Four lead-acid blocks stand in a row in a carrier's box. This part holds them down on rough ground.

Heights are from the top of two support brackets, lengths from the middle of the row.
- The row is 308 mm long and 181 mm wide, with its top at 54.2 mm.
- A 6 mm foam pad, 40 mm wide, lies on top and is meant to be squeezed to 4 mm.
- The brackets begin at ±158 mm and reach 24 mm further out, with M6 threads at ±173 mm.
- The lid's foam is 72.8 mm up.
- Live battery posts begin 63 mm to one side of the centreline.
- Hold 100 N upward beyond the blocks' own weight.
- It comes off from above for a battery change.
- Battery gas and damp; 600 a year.

I bridge the row with one folded strip that ends in two feet, so two screws from above release all four blocks. It is 40 mm wide like the foam and stays 43 mm clear of the live posts.

Inside, it spans 316 mm, which matches the brackets' faces, and rises 58.2 mm, which is the row's top plus the squeezed foam. Its top then lies about 13 mm under the lid's foam. The feet are 22 mm long and carry 6.6 mm holes at ±173 mm.

In 2 mm S235, 100 N spread over the span gives 100 x 316 / 8 / 26.7 = 148 MPa, even with the ends taken as hinges. The strip is springy, though: that load bows its middle by up to 7 mm, and it presses hardest near the legs. Squeezing the whole pad to 4 mm would take 0.05 x 300 x 40 = 600 N, six times that load, and the strip bows away instead. With foam that pushes back 1 N per mm of squeeze on each mm of strip, and a strip stiffness of 5,600,000 N mm², screwing it down puts at most 2 x √(1 x 5,600,000) / 26.7 = 177 MPa in the upper corners, below the 235 MPa at which the steel yields. But the 4 mm is missed over most of the row: the pad gets there only near the legs and stays close to 6 mm in the middle, so the inner two blocks are only lightly pressed. The strip must be stiffened: a 10 mm square steel bar, 308 mm long, welded along the middle of its top after folding and before plating. That raises its stiffness to 517,000,000 N mm², so even the full 600 N bows it by only 5 x 600 x 316³ / (384 x 517,000,000) = 0.5 mm, and the pad ends at 4 to 4.5 mm over all four blocks. The bar stays 2 mm under the lid's foam. Each foot then takes 300 N, 14 mm from its screw, which gives 300 x 14 / 22.3 = 188 MPa beside the hole, still below 235. I want that tried on a rough track.

It is laser cut, and folded feet first, then legs. Zinc plating protects it from damp.

The part in FreeCAD (millimetres):

```python
"""Battery strap."""

import math
import FreeCAD as App
import Part
from FreeCAD import Vector

CLEAR = {3: 3.4, 4: 4.5, 6: 6.6, 8: 9, 10: 11, 12: 13, 35: 35.5}  # clearance holes
DECK_Z = 500
BOX_T = 1.2
FOAM_T, FOAM_SQUEEZE = 6, 2  # closed-cell EPDM, 50 kPa at this squeeze
BOX_FLOOR = DECK_Z + BOX_T
BATTERY = (77, 181, 170)
BATTERY_PITCH = 77
PACK_L = 4 * BATTERY_PITCH
BATTERY_PAD = (PACK_L, BATTERY[1], 3)
STRAP_PAD = (PACK_L - 8, 40, FOAM_T)
BATTERY_Z = BOX_FLOOR + BATTERY_PAD[2]
BRACE_W = 24
BRACE_Z = 620
STRAP_W, STRAP_T, STRAP_BEND, STRAP_FOOT = STRAP_PAD[1], 2, 2, BRACE_W - 2
STRAP_SPAN, STRAP_RISE = PACK_L + 2 * (FOAM_T - FOAM_SQUEEZE), BATTERY_Z + BATTERY[2] + FOAM_T - FOAM_SQUEEZE - BRACE_Z
STRAP_HOLE_X = STRAP_SPAN / 2 + STRAP_T + 13

leg, foot, top = STRAP_SPAN / 2, STRAP_SPAN / 2 + STRAP_T + STRAP_FOOT, STRAP_RISE
section = [(-foot, 0), (-leg, 0), (-leg, top), (leg, top), (leg, 0), (foot, 0), (foot, STRAP_T), (leg + STRAP_T, STRAP_T),
           (leg + STRAP_T, top + STRAP_T), (-leg - STRAP_T, top + STRAP_T), (-leg - STRAP_T, STRAP_T), (-foot, STRAP_T)]
points = [Vector(x, -STRAP_W / 2, z) for x, z in section]
strap = Part.Face(Part.makePolygon(points + points[:1])).extrude(Vector(0, STRAP_W, 0))

for radius, corners in ((STRAP_BEND, ((leg, top), (leg + STRAP_T, STRAP_T))), (STRAP_BEND + STRAP_T, ((leg, 0), (leg + STRAP_T, top + STRAP_T)))):
    edges = [e for e in strap.Edges
             if any(math.dist((abs(e.CenterOfMass.x), e.CenterOfMass.z), c) < 0.01 for c in corners)]
    strap = strap.makeFillet(radius, edges)

for x in (-STRAP_HOLE_X, STRAP_HOLE_X):
    strap = strap.cut(Part.makeCylinder(CLEAR[6] / 2, STRAP_T, Vector(x, 0, 0)))

result = strap
Part.show(result)
```
